This block brings pumped lubricant at up to 300 bar into a stack of 60 x 40 mm valve slices and turns four returning passages back into it. Measured across from the middle and up from the underside, its joint face meets a supply gallery at (0, 14.5), and must connect (±17, 15.5) with (±10.5, 14.5) and (±24.5, 16) with (±17.5, 7), each on its own side; the seals lie in the slice's face. Two 7 mm tie rods pass at (±19, 22.5), two upright M6 screws stand 9 mm from the joint face and 10 mm each side of the middle, the supply pipe has a G1/8 end with a flat sealing face, and 2,000 blocks are needed a year in damp, dusty places.

The passages must turn round inside the block without extra openings to plug. Each pair is drilled as a vee: two 2 mm holes start at the two mouths in the joint face and meet squarely, 3.3 mm deep for the inner pairs and 5.7 mm for the outer. A jig guides the slanted drill.

A 15 mm length of free-cutting steel bar takes the 11.5 mm deep G1/8 port below a 0.8 mm spot face, and leaves 2.7 mm to the joint. A 2.5 mm hole leads on to the gallery. The port is on the centre line, where its thread clears the 6.6 mm mounting holes by 1.8 mm. That is the thinnest wall, and it needs a pressure test.

The block is milled, its joint face ground flat for the seals, and then zinc plated against damp. Rod holes of 7.2 mm line it up with the slices.

The model, in CadQuery:

```python
"""Inlet block: x runs from the inlet face to the joint face at x = 15, y across from the middle, z up from the underside."""

from math import dist, radians, tan
import cadquery as cq

WIDTH, HEIGHT = 60, 40
INLET_T = 15
SLICE_T = 15
EDGE = 0.3
SIDES = (-1, 1)
ROD_Y, ROD_Z = 19, 22.5
ROD_HOLE = 7.2  # the rods line up the slices
MOUNT_D, MOUNT_MOUTH, MOUNT_X, MOUNT_Y = 6.6, 7.4, 6, 10  # for M6 screws
G_D = 9.73
G_CORE = 8.8
G_MOUTH = 10.4
G_THREAD, G_DEPTH = 10, 11.5  # 8.5 of full thread and the lead of a bottoming tap
SPOT_D, SPOT_DEPTH = 15, 0.8
INLET_Z = 15
TOP_Y = 10.5
BORE_Z = 7
GALLERY_D, PASSAGE_D, DRILL_POINT = 2.5, 2, 118
CHAMBER_Y = 17.5
GALLERY_Z = BORE_Z + SLICE_T / 2  # in each slice, feed and dose passages rise from the piston bore at 45 degrees
DOSE, DOSE_RETURN, CONTROL_RETURN = (TOP_Y, GALLERY_Z), (17, 15.5), (24.5, 16)  # y and z on the +y side


def sided(side, place):
    """A passage's y and z on one side."""
    return side * place[0], place[1]


def vee(x, way, a, b):
    """Two drillings from mouths a and b in the face at x, which meet squarely inside."""
    meeting = (x + way * dist(a, b) / 2, (a[0] + b[0]) / 2, (a[1] + b[1]) / 2)
    return [((x, *a), meeting), ((x, *b), meeting)]


INLET_DRILLINGS = [leg for s in SIDES for a, b in ((DOSE, DOSE_RETURN), ((CHAMBER_Y, BORE_Z), CONTROL_RETURN))
                   for leg in vee(INLET_T, -1, sided(s, a), sided(s, b))]


def drilling(mouth, end):
    """The room of a passage, with the drill's point."""
    end = cq.Vector(*end)
    way, r = cq.Vector(*mouth) - end, PASSAGE_D / 2
    bore = cq.Solid.makeCylinder(r, way.Length + PASSAGE_D, end, way)
    point = cq.Solid.makeCone(r, 0, r / tan(radians(DRILL_POINT / 2)), end, way * -1)
    return cq.Workplane(obj=bore).union(cq.Workplane(obj=point))


def block(thickness):
    """A length of 40 mm flat bar with broken edges and the two rod holes."""
    return (
        cq.Workplane("XY")
        .box(thickness, WIDTH, HEIGHT, centered=(False, True, False))
        .edges()
        .chamfer(EDGE)
        .copyWorkplane(cq.Workplane("YZ", origin=(thickness, 0, 0)))
        .pushPoints([(s * ROD_Y, ROD_Z) for s in SIDES])
        .hole(ROD_HOLE)
    )


def port():
    """The room of a G1/8 port, below its seat."""
    return (
        cq.Workplane("XY")
        .polyline([
            (0, 0),
            (0, G_MOUTH / 2),
            ((G_MOUTH - G_D) / 2, G_D / 2),
            (G_THREAD, G_D / 2),
            (G_THREAD, G_CORE / 2),
            (G_DEPTH, G_CORE / 2),
            (G_DEPTH, 0),
        ])
        .close()
        .revolve(360, (0, 0), (1, 0))
    )


result = (
    block(INLET_T)
    .copyWorkplane(cq.Workplane("XY", origin=(0, 0, HEIGHT)))
    .pushPoints([(MOUNT_X, s * MOUNT_Y) for s in SIDES])
    .cskHole(MOUNT_D, MOUNT_MOUTH, 90)
    .cut(cq.Workplane("YZ", origin=(0, 0, INLET_Z)).circle(SPOT_D / 2).extrude(SPOT_DEPTH))
    .cut(port().translate((SPOT_DEPTH, 0, INLET_Z)))
    .copyWorkplane(cq.Workplane("YZ", origin=(INLET_T, 0, GALLERY_Z)))
    .hole(GALLERY_D)
)
for passage in INLET_DRILLINGS:
    result = result.cut(drilling(*passage))
```
